A stop button, a key switch and a start button need a common seat at the rear of a rover, where a person walking behind can reach them. The seat is the top of a 20 mm wide slotted rail, and M5 slot nuts can stand anywhere in the groove along its middle. Other fittings cover the rail's top from 37 mm each side of its mid-length. Forward of the rail the body is open and at least 60 mm deep. The stop button needs a 22 mm panel hole and has a 40 mm head and a nut 27 mm across flats underneath; the other two need 12 mm holes. A gloved hand may strike the stop button with 300 N. One is needed a year, for dry outdoor use.

A hard blow on the stop button is the only real load, so the button sits close to the rail. At 30 mm from the groove its nut still clears the rail by 4 mm. The blow then bends the plate at the rail's edge with 300 N x 20 mm = 6 N m. Across 70 mm of 3 mm sheet that is 57 MPa, well within 5052.

Two M5 holes, 50 mm apart, hold the plate on the groove. The two small switches lie 72 mm in and 36 mm apart, clear of the 40 mm red head.

The plate stays flat, 96 x 70 mm with 6 mm corners; its 70 mm width leaves 2 mm to the fittings on each side. A laser cuts the outline and all five holes at once: 22.5 mm for the stop button, 12.2 mm for the two small switches and 5.5 mm for the screws.

The model, in CadQuery:

```python
"""Switch plate. Origin on the slot of the rear top rail, so that the stop button stands clear above the frame."""

import cadquery as cq

M5_CLEAR = 5.5
PLATE, PLATE_BACK, PLATE_T, PLATE_SCREW, STOP_IN, SWITCH_IN, SWITCH_PITCH, STOP_HOLE, SWITCH_HOLE = (96, 70), 9, 3, 25, 30, 72, 36, 22.5, 12.2
PLATE_HOLES = [*(((0, s * PLATE_SCREW), M5_CLEAR) for s in (1, -1)), ((STOP_IN, 0), STOP_HOLE), *(((SWITCH_IN, s * SWITCH_PITCH / 2), SWITCH_HOLE) for s in (1, -1))]
PLATE_R = 6

plate = (
    cq.Workplane("XY")
    .center(PLATE[0] / 2 - PLATE_BACK, 0)
    .rect(*PLATE)
    .extrude(PLATE_T)
    .edges("|Z")
    .fillet(PLATE_R)
)
for centre, d in PLATE_HOLES:
    plate = plate.cut(cq.Workplane("XY").moveTo(*centre).circle(d / 2).extrude(PLATE_T))

result = plate
```
